Earthed manifolds feed cooling water to six metal plates. Every other plate stands at high-frequency voltage, an estimated 0.5 kV peak at 13.56 MHz, and needs links that carry the water but not the current; the rest are earthed. Each plate has two connections, which makes 480 links a year.

One end enters a compression fitting by 18 mm, the other a push-in elbow and its metal collar by 18 mm. Both are made for 3/8 inch (9.53 mm) tube, and the bottoms of their sockets face each other 110 mm apart. The water is deionised, 20 to 90 °C at 3 bar, and each link passes 0.67 litres a minute. The stem beyond the elbow has a 6.5 mm bore.

Plain plastic tube does this job, cut square to 110 mm so that it bottoms in both sockets. Between the fittings 74 mm remain as insulation.

PFA is chosen because it loses little energy in a high-frequency field, stands 90 °C water and adds nothing to deionised water. Its weakness is that it is soft, and both fittings grip it from outside. A wall of 1.59 mm gives them something to hold and leaves a 6.35 mm bore, close to the stem's 6.5, so the link is no bottleneck: the water moves at 0.35 m/s.

Pressure hardly matters. At 3 bar the hoop stress is 0.75 MPa (0.3 x 3.97 / 1.59).

The tube is a stock size, so the only operation is a cut. Half of the plates are earthed and could do with metal pipe, but one kind of link for all twelve places can't be fitted in the wrong one.

The model, in FreeCAD:

```python
"""Insulating tube."""

import FreeCAD as App
import Part
from FreeCAD import Vector

STEM_X = 180
WATER_TUBE = 9.53
WATER_SOCKET = 11
MANIFOLD_X = 330
MANIFOLD_IN = 18
INSULATOR_WALL, INSULATOR_L = 1.59, MANIFOLD_X - MANIFOLD_IN - STEM_X - 2 * WATER_SOCKET

bore = WATER_TUBE - 2 * INSULATOR_WALL
outside = WATER_TUBE
high = INSULATOR_L

ring = Part.makeCylinder(outside / 2, high).cut(Part.makeCylinder(bore / 2, high))

result = ring
Part.show(result)
```
